- Holds a rotary stage, with a camera hung from it, above a horizontal arm. Datum: middle of the bottom edge, inner face; heights upward.
- Stage, on the inner face: 60 mm square foot, centre at height 170.5; M6 × 12 screws through 4 mm at (25, −25), (−25, −25), (−25, 25) from its centre; 3 mm dowels at (−26, −15), (26, 15).
- Arm, below: 57 mm wide. M3 screws come up at x ±20, 3.5 mm behind the inner face; 3 mm dowels at x ±11, 4 mm behind it.
- Corner rib on the inner face: 10 wide, 81 high, M5 threads at heights 36 and 68.
- Three cable clamps on the outer face, one M5 each, at x −16, heights 18.5, 94.5 and 170.5.
- Load: 4.7 N m, bending it inward. Sag matters more than strength.
- 60 a year.

Stiffness sets the thickness, and 8 mm also suits the stage's screws: 12 mm less the 4 mm flange fills the thread and leaves nothing standing out behind. I mill it from 6061 plate and anodise it black.

The worst section is the free length above the rib, at the clamp hole: 4700 / (52 × 8² / 6) = 8.5 MPa. Over the 60 mm between rib and stage it bends about 0.1°, a steady offset.

The plate is 57 mm wide like the arm, and widens in a soft curve to 60 under the stage. The rib's M5 screws are countersunk from the outer face, so the cables there meet no heads. The bottom edge has M3 threads 7 mm deep and two sliding dowel holes, which place the corner before the rib is tightened. The stage's dowels press into blind holes 4.4 mm deep.

CAD program (CadQuery, mm):

```python
"""Upright. Drawn lying on its back, with its foot at y = 0."""

import math
import cadquery as cq

PITCH = {2: 0.4, 2.5: 0.45, 3: 0.5, 4: 0.7, 5: 0.8, 6: 1.0}
CLEAR = {2: 2.4, 2.5: 2.9, 3: 3.4, 4: 4.5, 5: 5.5, 6: 6.6}
SINK = 2.24  # countersunk head over thread, ISO 10642
EDGE = 0.5  # chamfer on plates
LEAD_IN = 0.3  # chamfer on seats and shaft ends
DOWEL, DOWEL_PRESS = 3, 2.98
ADAPTER_T = 11
GRID = 25  # M6 on the 25 mm grid of a metric breadboard
STAGE_HOLES = [(GRID, -GRID), (-GRID, -GRID), (-GRID, GRID)]
STAGE_DOWELS = [(-26, -15), (26, 15)]
SPACER_T = 6
GONIO_H = 29
STAGE = 60
TABLE_TOP = 32.5
STAGE_Z = ADAPTER_T + GONIO_H + SPACER_T
ROLL_Z = 256
FRAME_W = 57
FOOT_T = 7
UPRIGHT_T = 8
EDGE_TAP = 7
FOOT_Z = STAGE_Z + TABLE_TOP
FOOT_TOP = FOOT_Z + FOOT_T
ROLL_H = ROLL_Z - FOOT_TOP  # roll axis above the foot
PAD_BLEND = 20  # the upright widens to the stage's 60 over this length
RIB_BACK_SCREWS = (36, 68)
EDGE_SCREWS_X, EDGE_DOWELS_X = (-20, 20), (-11, 11)
EDGE_DOWEL_SEAT = (DOWEL_PRESS, 4.4)
EDGE_DOWEL_HOLE = (DOWEL + 0.02, 5.5)
CLAMP_X, CLAMP_HEIGHTS = -16, [ROLL_H - k * 76 for k in (2, 1, 0)]


def turned(*profile):
    """A solid of revolution about z from (diameter, z) corners."""
    points = [(d / 2, z) for d, z in profile]
    return cq.Workplane("XZ").polyline(points).close().revolve(360, (0, 0), (0, 1)).val()


def drilled(d, depth, mouth):
    """A hole down from z = 0 with a 140 degree point, and a 90 degree mouth of that diameter."""
    tip = -depth - d / 2 * math.tan(math.radians(20))
    return turned((0, 0), (mouth, 0), (d, (d - mouth) / 2), (d, -depth), (0, tip))


def tapped(size, depth):
    """A blind thread down from z = 0; the core hole runs two pitches further."""
    core, end = size - PITCH[size], depth + 2 * PITCH[size]
    tip = -end - core / 2 * math.tan(math.radians(20))
    return turned((0, 0), (size, 0), (size, -depth), (core, -depth), (core, -end), (0, tip))


def upright_outline():
    w, s, pad = FRAME_W / 2, STAGE / 2, ROLL_H - STAGE / 2
    right = [(w, 0), (w, pad - PAD_BLEND), (s, pad), (s, pad + STAGE)]
    corners = right + [(-x, y) for x, y in reversed(right)]
    blend = cq.selectors.BoxSelector((-s - 1, pad - PAD_BLEND - 1, -1), (s + 1, pad + 1, 1))
    return (
        cq.Sketch()
        .polygon(corners + corners[:1])
        .vertices(blend)
        .fillet(50)
        .reset()
        .vertices(">Y")
        .fillet(1)
        .reset()
    )


front = cq.Workplane("XY", origin=(0, 0, UPRIGHT_T))
back = cq.Workplane("YX")  # local x runs up the upright
foot_edge = cq.Workplane("XZ")

stage_seat = drilled(*EDGE_DOWEL_SEAT, DOWEL + 2 * LEAD_IN)
edge_thread = tapped(3, EDGE_TAP)
edge_dowel_hole = drilled(*EDGE_DOWEL_HOLE, DOWEL + 2 * LEAD_IN)

# A plate on z = 0 with both rims chamfered
upright = (
    cq.Workplane("XY")
    .placeSketch(upright_outline())
    .extrude(UPRIGHT_T)
    .faces("<Z or >Z")
    .edges()
    .chamfer(EDGE)
)

upright = (
    upright.copyWorkplane(front)
    .pushPoints([(x, ROLL_H + y) for x, y in STAGE_HOLES])
    .hole(6)
    .copyWorkplane(front)
    .pushPoints([(CLAMP_X, h) for h in CLAMP_HEIGHTS])
    .hole(5)
    .copyWorkplane(front)
    .pushPoints([(x, ROLL_H + y) for x, y in STAGE_DOWELS])
    .cutEach(lambda loc: stage_seat.moved(loc), True)
    .copyWorkplane(back)
    .pushPoints([(h, 0) for h in RIB_BACK_SCREWS])
    .cskHole(CLEAR[5], SINK * 5 + 0.1, 90)
    .copyWorkplane(foot_edge)
    .pushPoints([(x, UPRIGHT_T / 2 + 0.5) for x in EDGE_SCREWS_X])
    .cutEach(lambda loc: edge_thread.moved(loc), True)
    .copyWorkplane(foot_edge)
    .pushPoints([(x, UPRIGHT_T / 2) for x in EDGE_DOWELS_X])
    .cutEach(lambda loc: edge_dowel_hole.moved(loc), True)
)

result = upright
```
